This is the lowest plate of a 57 kg indoor robot, inside a cover measuring 556 × 654 mm within; 100 are needed a year. From its centre (x across, y lengthwise, mm), wheels 170 across and 42 wide stand at x ±238 and drop out downward with their axles, which reach in to x 178, and axle clamps 46 long; castors swivel within 126 mm circles at y ±260, and anti-tip lugs 44 × 7.94 are welded with outer faces at (±215, ±206); the wheels on them are 60 across and 18 wide, and start at x ±217.
It takes M5 guide posts at (±196, ±45), M4 posts at (±131, −235), (±131, −75), (±150, 230), M5 bearing screws at (±114.5, −187/−157), M3 screws for the battery strap at (±128, 66/94) and motor driver at (−88/−28, −140/0), eight downward sensors with 9 mm noses and M3 screws 28 apart at (±105, ±302), (±245, ±118), and four welded cover clips near (±271, ±100), each on two 4 mm pins. Also welded on are two castor bridges, with feet at x ±66 to ±90 and y ±230 to ±290, a battery tray 180 × 125 at (0, 80) and, underneath, two plates 54 × 120 × 4.76 at x ±184 that stiffen the floor under the guide posts.

Clips and lugs are welded on, and many small screws need threads, so I take 3.42 mm S235 sheet, laser-cut and then tapped. An M3 screw finds nearly seven turns in it.

The outline stays 1 mm inside the cover. Each wheel well starts at x 214, which leaves 3 mm beside the tyre, and is 174 mm long, so a 170 mm wheel drops out with 2 mm at each end. A narrower notch, 56 mm long, runs on to x 176 for the axle and its clamp. The castor openings are 130 mm wide and run out to the edge.

The corners beyond y 140 are cut away for the anti-tip wheels, with notches that locate the lugs. The 4 mm pin holes place the clips in the same way. The M4 post screws are countersunk from below, with their heads flush.

Four windows between the mounting points take out about 1.1 kg. The plate is powder-coated after welding, with its threads plugged, since the powder would clog an M3 thread.

CAD program (FreeCAD, mm):

```python
"""Floor plate."""

import FreeCAD as App
import Part
from FreeCAD import Vector
import math

STEEL = 3.42
BEND_R = 4
FORMED = 3
FORM_DRAFT = 3
GLUE = 0.1
CLEAR = {3: 3.4, 4: 4.5, 5: 5.5, 6: 6.6}  # clearance holes
SINK = 2.24  # a countersunk head's diameter, in thread diameters (ISO 10642)
SIDES = (-1, 1)  # left and right, as a visitor sees them
TORSO = [(0, 281, 330, 3.5), (155, 281, 330, 3.5), (193, 275, 322, 3.5), (234, 266, 307, 3.4), (275, 251, 284, 3.3), (317, 232, 254, 3.2), (358, 211, 220, 3.1),
         (399, 190, 186, 3), (440, 173, 156, 3), (478, 161, 135, 3), (505, 158, 130, 3), (550, 158, 130, 3), (605, 163, 132, 3), (728, 177, 138, 3),
         (831, 187, 143, 3), (930, 191, 145, 3), (1010, 184, 142, 3), (1090, 174, 138, 3), (1142, 174, 138, 3), (1170, 167, 131, 2.9), (1196, 154, 122, 2.7),
         (1222, 137, 111, 2.5), (1245, 120, 100, 2.3), (1263, 102, 90, 2.15), (1290, 75, 75, 2), (1320, 48, 54, 2)]
FLOOR_Z = 28
INFRARED_HOLE = 10
FLOOR_TOP = FLOOR_Z + STEEL
TRACK = 476
WHEEL_W = 42
WHEEL_WELL = (214, 174)
AXLE_WAY = (176, 56)
GUIDE_X = 196
GUIDE_PITCH = 90
GUIDE_HOLE = 6
BAR_Y = -172
BAR_SEAT_X = 114.5
BAR_SEAT_SCREWS = 30
TIP_WHEEL = (60, 18)
TIP_BUSH = (12, 22, 16)
TIP_WELL_Y = 140
TIP_LUG = (44, 12, 7.94)
TIP_X = (TRACK - WHEEL_W - TIP_BUSH[1] + TIP_WHEEL[1]) / 2
TIP_Y = 206
POST_ROWS = [(131, -235), (131, -75), (150, 230)]
CLIFF_ROWS, CLIFF_SCREWS = [(105, -302), (245, -118), (245, 118), (105, 302)], 28  # 62 beyond each castor's tread, and in each tyre's track
CASTOR_Y = 260
CASTOR_WELL = 130
FLOOR_WINDOWS = [(0, 80, 160, 100), (-58, -70, 84, 116), (58, -70, 84, 116), (0, 170, 200, 24)]  # they save mass: middle, size
WINDOW_CORNER = 10
BATTERY_Y = 80
STRAP_SCREWS = (256, 28)
DRIVER_AT = (-58, -70)
DRIVER_HOLES = (60, 140)
CLIP_W = 14
CLIP_H = 52
CLIP_HOLES = (18, 44)
CLIP_PINS, CLIP_PIN = (19, 28), 4  # two pins through foot and plate locate a clip while it is welded
BASE_CLIP_ANGLE = 17


def between(rows, z):
    """The row at height z, on curves that pass through the given rows and never overshoot them."""
    rates = [[(v - u) / (b[0] - a[0]) for u, v in zip(a, b)] for a, b in zip(rows, rows[1:])]
    slopes = [rates[0], *([2 * p * q / (p + q) if p * q > 0 else 0 for p, q in zip(a, b)] for a, b in zip(rates, rates[1:])), rates[-1]]
    k = min(max(sum(r[0] <= z for r in rows) - 1, 0), len(rows) - 2)
    h = rows[k + 1][0] - rows[k][0]
    t = (z - rows[k][0]) / h
    return [(1 + 2 * t) * (1 - t) ** 2 * a + t * (1 - t) ** 2 * h * p + t * t * (3 - 2 * t) * b + t * t * (t - 1) * h * q for a, b, p, q in zip(rows[k], rows[k + 1], slopes[k], slopes[k + 1])]


def torso_row(z):
    return between(TORSO, z)[1:]


def oval(a, b, n, angle):
    """A point on an oval of half sizes a and b and fullness n."""
    c, s = math.cos(math.radians(angle)), math.sin(math.radians(angle))
    r = (abs(c) ** n + abs(s) ** n) ** (-1 / n)
    return a * r * c, b * r * s


def skin_point(z, angle):
    """On the front half of the skin: angle 0 is the right seam, 90 the front. The flanks lean in by the forming draft."""
    a, b, n = torso_row(z)
    x, y = oval(1, b, n, angle)
    return Vector((a - math.tan(math.radians(FORM_DRAFT)) * y) * x, -y, z)


def skin_normal(z, angle):
    n = (skin_point(z + 1, angle) - skin_point(z - 1, angle)).cross(skin_point(z, angle + 0.1) - skin_point(z, angle - 0.1))
    n.normalize()
    return n


def under_skin(z, angle, depth):
    """The point at height z that lies depth under the skin (over it, if negative)."""
    n = skin_normal(z, angle)
    return skin_point(z, angle) - Vector(n.x, n.y, 0) * (depth / (1 - n.z**2))


def arcs(points):
    """A closed outline of arcs, each through three points."""
    points = [*points, points[0]]
    return Part.Face(Part.Wire([Part.Arc(*points[k:k + 3]).toShape() for k in range(0, len(points) - 2, 2)]))


def plate_outline(z, depth):
    """The outline of a level plate that stays depth under the skin."""
    half = [under_skin(z, 7.5 * k, depth) for k in range(24)]
    return arcs([Vector(s * p.x, s * p.y * (k > 0), 0) for s in (1, -1) for k, p in enumerate(half)])


def grid(dx, dy):
    return [Vector(i * dx / 2, j * dy / 2, 0) for j in SIDES for i in SIDES]


def pair(dx, y=0):
    return [Vector(i * dx / 2, y, 0) for i in SIDES]


def sunk(d, place, depth=12):
    """A clearance hole for a countersunk screw, with its head at the underside."""
    head = SINK * d / 2
    return Part.makeCylinder(CLEAR[d] / 2, depth, place).fuse(Part.makeCone(head, 0, head, place))


def clip_place(z, angle):
    """Where a cover clip stands on a plate at z, with its leg against the skin, and its outward direction."""
    mid = z + sum(CLIP_HOLES) / 2
    p, n = under_skin(mid, angle, FORMED), skin_normal(mid, angle)
    n = Vector(n.x, n.y, 0)
    n.normalize()
    step = CLIP_W / 2 / (under_skin(mid, angle + 0.5, FORMED) - under_skin(mid, angle - 0.5, FORMED)).Length
    sag = max((p - under_skin(z + h, angle + s * step, FORMED)).dot(n) for s in SIDES for h in (BEND_R + STEEL, *CLIP_HOLES, CLIP_H))
    p = p - n * (sag + GLUE)
    return Vector(p.x, p.y, 0), n


CLIPS = [clip_place(FLOOR_TOP, a) for a in (BASE_CLIP_ANGLE, 180 - BASE_CLIP_ANGLE)]
GUIDES = grid(2 * GUIDE_X, GUIDE_PITCH)
POSTS, CLIFFS = ([place for x, y in rows for place in pair(2 * x, y)] for rows in (POST_ROWS, CLIFF_ROWS))
CLIFF_HOLES = [cliff + place for cliff in CLIFFS for place in pair(CLIFF_SCREWS)]
BAR_SEATS = pair(2 * BAR_SEAT_X, BAR_Y)
BAR_SCREWS = [seat + Vector(0, s * BAR_SEAT_SCREWS / 2, 0) for seat in BAR_SEATS for s in SIDES]
DRIVER_SCREWS = [Vector(*DRIVER_AT, 0) + place for place in grid(*DRIVER_HOLES)]
STRAP_HOLES = [Vector(0, BATTERY_Y, 0) + place for place in grid(*STRAP_SCREWS)]

BELOW, THROUGH = Vector(0, 0, -1), STEEL + 2  # cutters start under the plate and end over it


def holes(d, *places):
    """Round cutters through the plate."""
    return [Part.makeCylinder(d / 2, THROUGH, place + BELOW) for place in places]


def opening(place, wide, long, corner=0):
    """A rectangular cutter through the plate, given by its middle, its size and its corner radius."""
    box = Part.makeBox(wide, long, THROUGH, place + BELOW - Vector(wide / 2, long / 2, 0))
    if corner:
        box = box.makeFillet(corner, [e for e in box.Edges if e.BoundBox.ZLength > THROUGH / 2])
    return box


def windows(*rows):
    """Openings that save mass, each given by its middle and its size."""
    return [opening(Vector(x, y, 0), wide, long, WINDOW_CORNER) for x, y, wide, long in rows]


def castor_well(side):
    """A well with a round inner end, open at the plate's edge."""
    r, y, end = CASTOR_WELL / 2, side * CASTOR_Y, side * (CASTOR_Y + 100)
    arc = Part.Arc(Vector(r, y, -1), Vector(0, y - side * r, -1), Vector(-r, y, -1)).toShape()
    sides = Part.makePolygon([Vector(-r, y, -1), Vector(-r, end, -1), Vector(r, end, -1), Vector(r, y, -1)])
    return Part.Face(Part.Wire([arc, *sides.Edges])).extrude(Vector(0, 0, THROUGH))


def clip_pins(clips):
    return holes(CLIP_PIN, *[(p - n * x) * s for p, n in clips for s in SIDES for x in CLIP_PINS])


plate = plate_outline(FLOOR_Z, FORMED + 1).extrude(Vector(0, 0, STEEL))

wells = [opening(place, 100, WHEEL_WELL[1], 6) for place in pair(2 * WHEEL_WELL[0] + 100)]
wells += [opening(place, 100, AXLE_WAY[1], 3) for place in pair(2 * AXLE_WAY[0] + 100)]
wells += [opening(place, 100, 200, WINDOW_CORNER) for place in grid(2 * TIP_X + 100, 2 * TIP_WELL_Y + 200)]
wells += [castor_well(s) for s in SIDES]
for well in wells:
    plate = plate.cut(well)
for place in grid(2 * TIP_X, 2 * TIP_Y):  # these locate the lugs
    plate = plate.cut(opening(place, 2 * TIP_LUG[2], TIP_LUG[0] + 2 * GLUE))

plate = plate.cut(windows(*FLOOR_WINDOWS) + holes(GUIDE_HOLE, *GUIDES) + holes(INFRARED_HOLE, *CLIFFS) + clip_pins(CLIPS))
plate = plate.cut(holes(3, *STRAP_HOLES, *DRIVER_SCREWS, *CLIFF_HOLES) + holes(5, *BAR_SCREWS))  # M3, M5
plate = plate.cut([sunk(4, post) for post in POSTS])

result = plate.removeSplitter()
Part.show(result)
```
